Three hoses join our glass condenser: two for cooling water at up to 1 bar and one for vacuum down to 10 mbar. Each ends in a barb that has to be held on a glass neck, tight, by a cap that fingers can undo.

The necks have GL14 threads, 14 mm across with 2.5 mm pitch, running 13 mm down from the rim. A PTFE-faced silicone gasket lies on the rim: 13.6 mm outside, 7.6 mm bore, 2 mm thick. It seals when squeezed by about 0.3 mm. The barb needs a free passage of 8.5 mm through the middle. Below the rim, 23 mm of height is free before the condenser's wall.

Water pressure lifts the gasket with at most 0.1 x π x 6.8² = 15 N. Caps get splashed with solvents and may go into the autoclave at 121 °C with the glass. With three on each machine we need 9,000 a year.

This is a small screw cap with a hole: it presses a gasket and lets a barb through. The threaded room inside is 14.7 mm deep. Above the glass rim, 1.7 mm of it goes to the gasket, which is its 2 mm less its squeeze of 0.3, and 2 mm to a collar at the barb's foot. The other 11 mm cover the neck's thread, over four turns.

The hole in the top is 9 mm wide and narrows to 8.8 with draft. That passes the barb, but can't hold it by itself: an 8.5 mm barb slips out through an 8.8 mm hole. So the barb's designer is asked for the collar, 11.5 mm across and 2 mm thick, that lies between gasket and cap, and the cap isn't made before the barb has it. The cap's top bears on it with a ring 1.25 mm wide, which holds the barb and presses the gasket through the collar. The top is 2.8 mm thick and the side about 3 mm, close enough to cool evenly. For the 15 N from the water that is plenty.

Outside, the cap is 20.5 mm across with 20 shallow flutes for fingertips.

Polypropylene resists the splashed solvents and keeps its shape at 121 °C. At 9,000 a year an injection mould with an unscrewing core pays, and it delivers the thread finished.

The model, in build123d:

```python
"""Port cap."""

from math import cos, radians, sin, tan
from build123d import *

CUT = Mode.SUBTRACT


def polar(r, angle):
    return r * cos(radians(angle)), r * sin(radians(angle))


GL14 = (14, 2.5)
GL_LONG = 13
GASKET = 1.7  # when squeezed; the collar of a hose barb lifts the cap by 2 more


def outline(points):
    """A face through (x, y); (x, y, R) rounds that corner; (x, y, xm, ym) is reached by an arc through (xm, ym)."""
    edges = [Edge.make_three_point_arc(a[:2], b[2:4], b[:2]) if len(b) > 3 else Edge.make_line(a[:2], b[:2]) for a, b in zip(points, points[1:] + points[:1])]
    face = Face(Wire(edges))
    for p in points:
        if len(p) % 2:
            face = face.fillet_2d(p[-1], [face.vertices().sort_by_distance((*p[:2], 0))[0]])
    return face if face.normal_at().Z > 0 else -face


def revolved(profile, mode=Mode.ADD):
    add(Solid.revolve(Plane.XZ * outline(profile), 360, Axis.Z), mode=mode)


def turned(side, mode=Mode.ADD):
    """All that lies between a side profile (r, z) and the axis."""
    revolved([(0, side[0][1]), *side] + [(0, side[-1][1])] * (side[-1][0] > 0), mode)


def post(d, z0, z1, draft=0, mode=Mode.ADD, at=((0, 0),)):
    with Locations(*at):
        turned([(d / 2, z0), (d / 2 - abs(z1 - z0) * tan(radians(draft)), z1)], mode)


def holes(d, z0, z1, at=((0, 0),)):
    post(d, z0, z1, 0, CUT, at)


def fluted(d, z0, z1, count, depth, share=0.6):
    """A grip with round flutes over that share of its rim, narrowing toward z1."""
    rims = []
    for r, z in ((d / 2, z0), (d / 2 - abs(z1 - z0) * tan(radians(1.5)), z1)):
        step, points = 360 / count, []
        for k in range(count):
            points += [(*polar(r, (k + share / 2) * step), *polar(r - depth, k * step)), (*polar(r, (k + 1 - share / 2) * step), *polar(r, (k + 0.5) * step))]
        rims.append(Pos(0, 0, z) * Rot(0, 0, step / 2) * outline(points).outer_wire())
    add(Solid.make_loft(rims, ruled=True))


def make_blind_cap():
    with BuildPart() as cap:
        fluted(20.5, -GL_LONG, 4.5, 20, 0.4)
        holes(GL14[0], -GL_LONG, GASKET)
    return cap.part


with BuildPart() as cap:
    add(make_blind_cap())
    post(9, GASKET, 4.5, 2, CUT)  # passes a hose barb, but not the collar at its foot

result = cap.part
```
